Each knee pad of a patient lift sits on a bar that the caregiver slides in or out to suit the user's leg. Datum: the locking pin's axis, bar in its middle position; z runs toward the user.

- The bar slides in a square sleeve, 26 mm inside, that reaches from z −178 to +12. A plug closes its front end, with its inner face at z −165.
- The locking pin is vertical and 8 mm in diameter.
- Travel: 40 mm each way in steps of 20 mm. The inward travel must end on the plug.
- The pad's 5 mm aluminium carrier plate starts at z +112 and is fixed square to the bar.
- Load: 500 N along the bar, 35 mm above its middle.
- It should be light, and slide by hand without grease. 800 a year.

Stock square tube of 25 mm leaves 0.5 mm on each side in the sleeve, which slides freely even when painted. I take 6063-T6, an extrusion alloy that is light and can be welded to the aluminium carrier.

The bar is sawn to 237 mm, from z −125 to +112. Pushed in by 40 mm, its front end reaches −165 and meets the plug, so the stop costs nothing. Pulled out by 40 mm, it still has 97 mm inside the sleeve.

Five 8.2 mm holes, 20 mm apart, pass through the top and bottom walls. A 2 mm wall is enough there: the pin presses with 500/(2 × 2 × 8) = 16 MPa. The load's 35 mm offset adds 17.5 N m. Across a pair of holes the section modulus, with the tube's rounded corners, is still about 880 mm³, which gives 20 MPa.

The part in build123d (millimetres):

```python
"""Knee bar."""

from build123d import *

TUBE_CORNER = 3
BAR, BAR_WALL, BAR_FRONT, BAR_REAR = 25, 2, 3, 240
PIN_Y, INDEX_HOLE, INDEX_PITCH, KNEE_TRAVEL = 128, 8.2, 20, 40


def box_section(width, height, wall, corner=TUBE_CORNER):
    with BuildSketch() as section:
        RectangleRounded(width, height, corner)
        if corner > wall:
            RectangleRounded(width - 2 * wall, height - 2 * wall, corner - wall, mode=Mode.SUBTRACT)
        else:
            Rectangle(width - 2 * wall, height - 2 * wall, mode=Mode.SUBTRACT)
    return section.sketch


def drill(diameter, at, along, length=60):
    """What a drill takes away, both ways from a point."""
    return Solid.make_cylinder(diameter / 2, length, Plane(Vector(at) - Vector(along).normalized() * (length / 2), z_dir=along))


BAR_HOLES = range(-KNEE_TRAVEL, KNEE_TRAVEL + 1, INDEX_PITCH)

with BuildPart() as bar:
    with BuildSketch(Plane.XY.offset(BAR_FRONT - PIN_Y)):
        add(box_section(BAR, BAR, BAR_WALL))
    extrude(amount=BAR_REAR - BAR_FRONT)
    for step in BAR_HOLES:
        add(drill(INDEX_HOLE, (0, 0, step), (0, 1, 0)), mode=Mode.SUBTRACT)

result = bar.part
```
